Water jets must not get between a motor's laminated stack and the caps at its two ends, where the metal reaches about 81 °C, so 40,000 gaskets are needed a year. Taking the stack's flat end as zero, the cap's joint face stops at 0.8 mm, held there by metal lands, and has a channel 0.4 mm deeper whose outer wall is a 40.9 mm square with corners on a 50 mm circle. The stack is a 42.2 mm square with corners on a 50.4 mm circle; its screw holes reach out to a 47.2 mm circle and its slots to an octagon 37.6 mm across flats, four of which lie parallel to the stack's sides. On the stack's end stands a plastic insulator, whose rim is an octagon set the same way, 37.8 mm across flats. The seal has to run outside all three.

The lands fix the gap, so the rubber's own height sets the sealing pressure. In the channel there are 0.8 + 0.4 = 1.2 mm. A bead 1.6 mm high is squeezed by a quarter, whatever the torque on the screws.

The bead runs between a 38.3 and a 40.7 mm square, with its corners between circles of 47.5 and 49.8 mm. Before the squeeze, that keeps it 0.13 mm outside the screw holes and 0.1 mm inside the channel's wall. Its edges are rounded by 0.4 mm, which makes room for 0.14 of the 0.48 mm² of section that the squeeze pushes aside. Most of the rest bulges inward by about 0.25 mm, which is just the gap between the 38.3 mm square and the insulator's 37.8 mm rim. At the corners the same bulge crosses the 0.13 mm and overhangs the edge of the screw holes by about 0.1 mm, but the face that seals stays on the iron outside them.

A skirt 0.8 mm thick joins the bead and fills the open joint out to the stack's outline, so a jet doesn't strike the bead directly. Silicone stays elastic at 81 °C, and moulding gives bead and skirt in one piece, which a gasket cut from flat sheet couldn't.

CAD program (CadQuery, mm):

```python
"""Gasket. z = 0 lies on the end of the stack, and the cap toward +z; the bead is drawn free."""

import cadquery as cq

FRAME = 42.2  # NEMA 17 flange
STACK_CORNER_D = 50.4
JOINT = 0.8  # gap that each gasket fills
POCKET_CORNER_R = 1.7
CHANNEL_W = 40.9  # outer wall of the channel for the gasket's bead
CHANNEL_D = 50
CHANNEL_DEPTH = 0.4
BEAD_H = 1.6  # free; squeezed by a quarter
BEAD_R = 0.4
BEAD_PLAY = 0.1  # to the channel's wall
GASKET_INNER_W = 38.3
GASKET_INNER_D = 47.5


def frame_prism(width, corner_d, height):
    """A square prism whose corners lie on a circle."""
    return (
        cq.Workplane("XY")
        .rect(width, width)
        .extrude(height)
        .intersect(cq.Workplane("XY").circle(corner_d / 2).extrude(height))
    )


bead_inner = frame_prism(GASKET_INNER_W, GASKET_INNER_D, BEAD_H).edges("|Z").fillet(POCKET_CORNER_R)
bead = (
    frame_prism(CHANNEL_W - 2 * BEAD_PLAY, CHANNEL_D - 2 * BEAD_PLAY, BEAD_H)
    .edges("|Z")
    .fillet(POCKET_CORNER_R)
    .cut(bead_inner)
    .faces("<Z or >Z")
    .edges()
    .fillet(BEAD_R)
    .translate((0, 0, (JOINT + CHANNEL_DEPTH - BEAD_H) / 2))
)

flange = frame_prism(FRAME, STACK_CORNER_D, JOINT).cut(
    frame_prism(CHANNEL_W - 2 * BEAD_R - 2 * BEAD_PLAY, CHANNEL_D - 2 * BEAD_R - 2 * BEAD_PLAY, JOINT)
)

result = bead.union(flange)
```
